This panel closes the back of a machine cabinet and takes in its services. x is from the middle of the opening, positive to the left as seen from behind the machine; heights are from the floor.

1. Opening: 624 mm between the posts, from 50 to 785 mm high. A crossbar lies 50 mm behind the outer face.
2. M6 threads sit in the posts' inner faces at heights 170 and 610 mm, 20 mm in from the outer face. Their heads stand 1.5 mm proud.
3. Mains inlet at x = -180, height 197.5 mm: body 29 x 61 mm (upright), M3 screws 44 mm apart, level.
4. M12 hose unions at x = -250, heights 197.5 and 237.5 mm.
5. M4 earth point at x = -130, height 157.5 mm.
6. It must not rattle, or give noticeably when a mains plug is pushed in.
7. Clean room; 60 a year.

The screws enter sideways, so the panel needs flanges along the posts. One laser-cut blank of 1.5 mm DC01, bent up on all four sides, gives them and stiffens the sheet as well. The rims are 30 mm deep: enough for the screw line at 20 mm, and 20 mm short of the crossbar.

The heads of the threads take 1.5 mm on each side, which leaves 621 mm between them. A panel of that width would have no play to go in: the coat alone adds about 0.15 mm to the width, bending can add more, and the welds of the frame can draw the posts together. So the panel is 620 mm wide, and the screws draw the rims out by 0.5 mm on each side, onto the heads. It runs from 52 to 783 mm, 2 mm clear of the opening at top and bottom.

The inlet's cut-out is 30 x 62 mm. Its M3 screws would find only 1.5 mm of thread in the sheet, so two 4.2 mm holes take pressed-in nuts. The unions pass through 12.3 mm holes and the earth stud through 4.5 mm. All holes are cut in the flat before bending. Powder coat makes the panel easy to wipe. It also insulates, so a spot 12 mm across is masked round the earth hole on the inner face, to give the earth lead bare metal.

CAD program (CadQuery, mm):

```python
"""Rear panel. The origin is the middle of its outer face, 417.5 mm above the floor: x as in the brief, y up, z into the cabinet."""

import cadquery as cq

CLEARANCE = {1.6: 1.8, 2: 2.4, 2.5: 2.9, 3: 3.4, 4: 4.5, 5: 5.5, 6: 6.6, 8: 9}
CLINCH_NUT = {3: (4.2, 6.3, 1.5), 4: (5.4, 7.9, 2), 5: (6.4, 8.7, 2), 6: (8.7, 11, 4)}  # hole, body, height
RIVET_HEAD = (13, 1.5)


def grid(us, vs):
    return [(u, v) for u in us for v in vs]


def both(v, about=0):
    return about - v, about + v


TUBE = 40
FRAME_X = 332  # middle of the posts
FRAME_IN = FRAME_X - TUBE / 2
PANEL_T, PANEL_RIM, PANEL_BOTTOM, PANEL_H = 1.5, 30, 52, 731
PANEL_PLAY = 0.5  # on each side, to go in between the heads of the posts' nuts
PANEL_HALF, PANEL_SCREW_Z = FRAME_IN - RIVET_HEAD[1] - PANEL_PLAY, (170, 610)  # the screws draw the rims out onto the heads
INLET_AT, INLET_SCREWS = (-180, -220), 44  # IEC 60320 C14 module
VACUUM_INLET_AT = (-250, -220)
AIR_INLET_AT = (-250, -180)
PANEL_EARTH_AT = (-130, -260)


def channel(width, length, t, rim):
    """A sheet along y with both sides bent up by 90 degrees, on an inner radius of one thickness."""
    outer = (
        cq.Workplane("XY")
        .box(width, length, rim, centered=(True, True, False))
        .edges("|Y and <Z")
        .fillet(2 * t)
    )
    inner = (
        cq.Workplane("XY", origin=(0, 0, t))
        .box(width - 2 * t, length, rim, centered=(True, True, False))
        .edges("|Y and <Z")
        .fillet(t)
    )
    return outer.cut(inner)


def pan(width, height, t, rim):
    sides = channel(width, height - 4 * t, t, rim)
    ends = channel(height, width - 4 * t, t, rim).rotate((0, 0, 0), (0, 0, 1), 90)
    return sides.union(ends)


def cabinet_panel():
    screws = grid([z - PANEL_BOTTOM - PANEL_H / 2 for z in PANEL_SCREW_Z], [TUBE / 2])
    return (
        pan(2 * PANEL_HALF, PANEL_H, PANEL_T, PANEL_RIM)
        .copyWorkplane(cq.Workplane("YZ", origin=(-PANEL_HALF, 0, 0)))
        .pushPoints(screws)
        .circle(CLEARANCE[6] / 2)
        .cutBlind(2 * PANEL_HALF)
    )


def make_rear_panel():
    x, y = INLET_AT
    inlet = (
        cq.Workplane("XY", origin=(x, y, 0))
        .box(30, 62, PANEL_T, centered=(True, True, False))
        .edges("|Z")
        .fillet(2)
    )
    return (
        cabinet_panel()
        .cut(inlet)
        .copyWorkplane(cq.Workplane("XY"))
        .pushPoints(grid(both(INLET_SCREWS / 2, x), [y]))
        .circle(CLINCH_NUT[3][0] / 2)
        .cutBlind(PANEL_T)
        .copyWorkplane(cq.Workplane("XY"))
        .pushPoints([VACUUM_INLET_AT, AIR_INLET_AT])
        .circle(12.3 / 2)
        .cutBlind(PANEL_T)
        .copyWorkplane(cq.Workplane("XY"))
        .pushPoints([PANEL_EARTH_AT])
        .circle(CLEARANCE[4] / 2)
        .cutBlind(PANEL_T)
    )


result = make_rear_panel()
```
